- Job: carries the force of a corner screw past a soft rubber damper, on which the deck of a car CD drive floats.
- Datum: the upper face of the cover's steel tab, which has an M2 thread. The sleeve stands on it.
- Screw: M2 × 12, pan head 3.6 mm across and 1.3 mm high, tightened to about 400 N.
- Damper: a bellows round the sleeve, 8.0 mm high when free, to be held at 7.4 mm. Its top neck has a 3.6 mm bore; below that the bore is 5.7 mm.
- Deck plate: 6.8 mm hole, upper face 4.6 mm above the datum. The deck swings 1 mm sideways and must not lift off over the sleeve.
- Unsealed in a dashboard, -20 to +70 °C.
- 2,000,000 a year, four per drive.

Two million small round parts with a flange call for cold heading, so I use C10C steel, zinc plated against damp. The blank is flanged and hollowed from both ends, and the remaining web is pierced to 2.2 mm for the M2 screw.

The shank is 7.4 mm long, which sets the damper's squeeze however hard the screw is turned. At 3.6 mm diameter it fits the damper's neck and leaves (5.7 - 3.6) / 2 = 1.05 mm for the deck's sideways swing. Its section is 6.4 mm², so 400 N gives 63 MPa.

The flange is 9 mm across and 1.3 mm thick. That is 2.2 mm more than the deck's 6.8 mm hole, so the deck cannot lift off over it, wherever it swings. A recess 0.6 mm deep takes part of the screw's head. The head still bears on a 0.7 mm floor directly above the shank.

The model, in FreeCAD:

```python
"""Damper sleeve. Heights are given from the deck plate's upper face; the datum, the tab's upper face, lies at z = -4.6."""

import math

import FreeCAD as App
import Part
from FreeCAD import Vector

COVER_TAB_Z = -4.6
DAMPER_TOP = 2.8
SLEEVE_D, SLEEVE_BORE, SLEEVE_RIM, SLEEVE_TOP, SLEEVE_SEAT = 3.6, 2.2, 9, DAMPER_TOP + 1.3, DAMPER_TOP + 0.7


def outline(points):
    """A face in the XZ plane through points (x, z) or (x, z, radius)."""
    corners = [Vector(p[0], 0, p[1]) for p in points]
    starts, ends, arcs = [], [], []
    for i, (x, z, *own) in enumerate(points):
        corner = corners[i]
        start = end = corner
        arc = None
        if own:
            radius = own[0]
            back = (corners[i - 1] - corner).normalize()
            ahead = (corners[(i + 1) % len(corners)] - corner).normalize()
            half = back.getAngle(ahead) / 2
            length = radius / math.tan(half)
            start = corner + back * length
            end = corner + ahead * length
            middle = corner + (back + ahead).normalize() * (radius / math.sin(half) - radius)
            arc = Part.Arc(start, middle, end).toShape()
        starts.append(start)
        ends.append(end)
        arcs.append(arc)

    edges = []
    for i, arc in enumerate(arcs):
        if arc:
            edges.append(arc)
        edges.append(Part.LineSegment(ends[i], starts[(i + 1) % len(starts)]).toShape())
    return Part.Face(Part.Wire(edges))


SLEEVE = [
    (SLEEVE_BORE / 2, COVER_TAB_Z),
    (SLEEVE_D / 2, COVER_TAB_Z),
    (SLEEVE_D / 2, DAMPER_TOP, 0.2),
    (SLEEVE_RIM / 2, DAMPER_TOP, 0.3),
    (SLEEVE_RIM / 2, SLEEVE_TOP, 0.5),
    (2.9, SLEEVE_TOP, 0.3),
    (2.6, SLEEVE_SEAT, 0.2),
    (SLEEVE_BORE / 2, SLEEVE_SEAT),
]

sleeve = outline(SLEEVE).revolve(Vector(0, 0, 0), Vector(0, 0, 1), 360)

result = sleeve
Part.show(result)
```
